Each free-running wheel of a pool cleaner turns on one of these, pushed in from the side, and there are four to a cleaner, or 160,000 a year. The fork's two cheeks are 3.4 mm thick with 6.1 mm holes and measure 33.3 mm over their outer faces; between them runs an acetal wheel with a 6.3 mm bore, whose tread stands 10.3 mm from the middle, on the side from which the pin is pushed in. When the full cleaner is set down on one wheel, the pin carries 70 N, and sand and chlorinated water reach it all the time.

Sand will get in, so the pin must not rust and must run without grease. Moulded acetal does both, and it can carry its own snap, which saves a clip on every wheel. Chlorine slowly attacks acetal, so pins are also to be tested after a long soak in pool water.

The shank is 6 mm, leaving 0.3 mm in the wheel's bore for sand to wash out. A 9 mm head stops it on one side and a barb on the other. They are 33.7 mm apart, so the pin has 0.4 mm of end play over the cheeks.

The barb stands 0.45 mm proud on each side. A 2 mm slit lets the halves close as it passes the 6.1 mm holes, and flats where the slit opens keep the barb off the sides that cannot spring. A second slit keeps the plastic about 2 mm thick, which moulds without sinks.

The cheek nearer the tread takes about 59 N of the 70. Over the 16 mm² left beside the slit, that is about 4 MPa in shear. Bending is the harder case, because the second slit runs under the tread, where 59 N at 4.65 mm from the middle of the cheek makes about 275 N·mm. The pin is free to turn, and with the slit level its halves bend almost singly. Each has a section modulus of about 2 mm³, which gives about 70 MPa, and acetal yields there. So the pin as drawn does not safely carry the full cleaner on one wheel, and the second slit must be left out: a solid 6 mm shank sees only 13 MPa, at the price of some sinks. Setting the full cleaner down on one wheel is still to be tested, with the remaining slit level.

The part in FreeCAD (millimetres):

```python
"""Axle pin."""

import math

import FreeCAD as App
import Part
from FreeCAD import Vector

DRAFT = 1.0
SIDES = (1, -1)
FORK_IN = 13.2
FORK_T = 3.5
AXLE_D, AXLE_HEAD, AXLE_BARB, AXLE_NOSE, AXLE_SLIT, AXLE_FLAT = 6, (9, 2.2), 0.45, 4.5, 2, 2.4
AXLE_END = FORK_IN + FORK_T + 0.15


def oblong(x0, x1, w, r, z, grow=0):
    """A rounded rectangle from x0 to x1 at height z, grown all round."""
    y = w / 2 - r
    centres = [(x1 - r, y), (x0 + r, y), (x0 + r, -y), (x1 - r, -y)]
    arcs = [
        Part.makeCircle(r + grow, Vector(cx, cy, z), Vector(0, 0, 1), 90 * i, 90 * (i + 1))
        for i, (cx, cy) in enumerate(centres)
    ]
    edges = []
    for i, arc in enumerate(arcs):
        following = arcs[(i + 1) % 4]
        edges += [arc, Part.makeLine(arc.Vertexes[-1].Point, following.Vertexes[0].Point)]
    return Part.Wire(edges)


def slit(x0, x1, z):
    """Half a slit, from the middle of the pin out to z, widening by the draft."""
    r = AXLE_SLIT / 2 - 0.1
    grow = abs(z) * math.tan(math.radians(DRAFT))
    return Part.makeLoft([oblong(x0, x1, AXLE_SLIT, r, 0), oblong(x0, x1, AXLE_SLIT, r, z, grow)], True, True)


r, end, (d, t) = AXLE_D / 2, AXLE_END, AXLE_HEAD

# half profile, with the rim of the head rounded
rim = 0.6
cx, cz = end + t - rim, d / 2 - rim
k = rim * math.sqrt(0.5)
arc = Part.Arc(Vector(end + t, 0, cz), Vector(cx + k, 0, cz + k), Vector(cx, 0, d / 2)).toShape()
points = [
    (cx, d / 2),
    (end, d / 2),
    (end, r),
    (-end, r),
    (-end - 0.1, r + AXLE_BARB),
    (-end - 1, r + AXLE_BARB),
    (-end - AXLE_NOSE, r - 0.6),
    (-end - AXLE_NOSE, 0),
    (end + t, 0),
    (end + t, cz),
]
outline = Part.makePolygon([Vector(x, 0, z) for x, z in points])
profile = Part.Face(Part.Wire([arc] + outline.Edges))
pin = profile.revolve(Vector(0, 0, 0), Vector(1, 0, 0), 360)

# flats on the barb, which springs in only across the slit
for s in SIDES:
    corner = Vector(-end - 2 * AXLE_NOSE + 0.3, -d / 2, AXLE_FLAT if s > 0 else -d)
    pin = pin.cut(Part.makeBox(2 * AXLE_NOSE, d, d - AXLE_FLAT, corner))

for x0, x1 in ((-end - AXLE_NOSE - 2, -7), (-4.5, end - 0.5)):
    for s in SIDES:
        pin = pin.cut(slit(x0, x1, s * d / 2))

result = pin
Part.show(result)
```
